Background: a small box on a vacuum pump holds the board that reads a temperature sensor. This is its inner half; a separate cover closes it. Origin: centre of the back's outer face; x across, y up, z forward.

Requirements:
- The cover closes the front and both sides. Its inner faces lie at x = ±43 and z = 40, with 2 mm radii in the corners. It is held by 2.9 mm tapping screws along x, at z = 10, y = ±21.
- Top and bottom faces at y = ±31.5 close the rest.
- Top: four M8 sockets at x = −30, −10, 10, 30, z = 21.
- Bottom: the M12 neck of the sensor's feedthrough at x = 0, z = 21. It carries the box.
- Back: four press-in standoffs for 4.2 mm holes, at x = −31 and 13, y = ±18.
- Indoor use. 300 a year.

Back, top and bottom in one piece make a U, open at the front so the board and its wires can be reached. At 300 a year, 2 mm 5052-H32 sheet, laser cut and folded, needs no mould and bends without cracking.

The cover's screws need something to bite at the sides. Two ears, 51 mm wide and 16 mm high, fold up from the back with their outer faces at x = ±43, against the cover. Their 2.2 mm holes let the 2.9 mm screws cut their own thread. Slots 2 mm wide beside each ear keep its bend from tearing into the walls.

Beyond the back's bends, the top and bottom walls widen to 85.4 mm, which leaves 0.3 mm to the cover on each side. This wider part stops at z = 38, so its corners clear the cover's bend radius. Holes of 8.2 and 12.2 mm pass the sockets and the feedthrough's neck.

The part in build123d (millimetres):

```python
"""Meter chassis."""

from math import cos, radians, sin
from build123d import *

def polar(radius, angle):
    return radius * cos(radians(angle)), radius * sin(radians(angle))


METER_W = 90
METER_H = 63
METER_D = 42
METER_T = 2
CHASSIS_W = METER_W - 2 * METER_T - 0.6
EAR_H, EAR_W, EAR_SCREW_Z, EAR_SCREWS = 16, METER_H - 6 * METER_T, 10, (-21, 21)
SOCKET_D = 8
SOCKETS = (-30, -10, 10, 30)
BOARD_HOLES = [(x, y) for x in (-31, 13) for y in (-18, 18)]
LOW, HIGH = (Align.CENTER, Align.CENTER, Align.MIN), (Align.CENTER, Align.CENTER, Align.MAX)


def holes(face, places, d, depth):
    with Locations(face), Locations(*places):
        Cylinder(d / 2, depth, align=HIGH, mode=Mode.SUBTRACT)


def above(z):
    return Plane.XY.offset(z)


def side(radius, angle, z):
    return Plane((*polar(radius, angle), z), x_dir=(0, 0, 1), z_dir=(*polar(1, angle), 0))


def folded(plane, middle_line, t, width):
    """A strip of sheet, bent to an inside radius of one thickness."""
    with BuildSketch(plane) as section:
        with BuildLine():
            FilletPolyline(*middle_line, radius=1.5 * t)
        trace(line_width=t)
    extrude(section.sketch, width / 2, both=True)


CENTRE = [(0, 0)]

t = METER_T
wall, ear, depth = (METER_H - t) / 2, METER_W / 2 - 1.5 * t, METER_D - t
with BuildPart() as chassis:
    folded(Plane.YZ, [(-wall, depth), (-wall, t / 2), (wall, t / 2), (wall, depth)], t, METER_W - 4 * t)
    with Locations((0, -wall, 3 * t), (0, wall, 3 * t)):
        Box(CHASSIS_W, t, depth - 4 * t, align=LOW)  # past the bend the walls widen to the cover
    with GridLocations(METER_W - 4 * t, 1, 2, 1):
        Box(4 * t, EAR_W + 2 * t, t, align=LOW, mode=Mode.SUBTRACT)  # bend reliefs
    folded(Plane.XZ, [(-ear, EAR_H), (-ear, t / 2), (ear, t / 2), (ear, EAR_H)], t, EAR_W)
    holes(above(t), BOARD_HOLES, 4.2, t)
    holes(side(METER_H / 2, 90, METER_D / 2), [(0, x) for x in SOCKETS], SOCKET_D + 0.2, t)
    holes(side(METER_H / 2, -90, METER_D / 2), CENTRE, 12.2, t)
    holes(side(METER_W / 2, 0, EAR_SCREW_Z), [(0, y) for y in EAR_SCREWS], 2.2, METER_W)

result = chassis.part
```
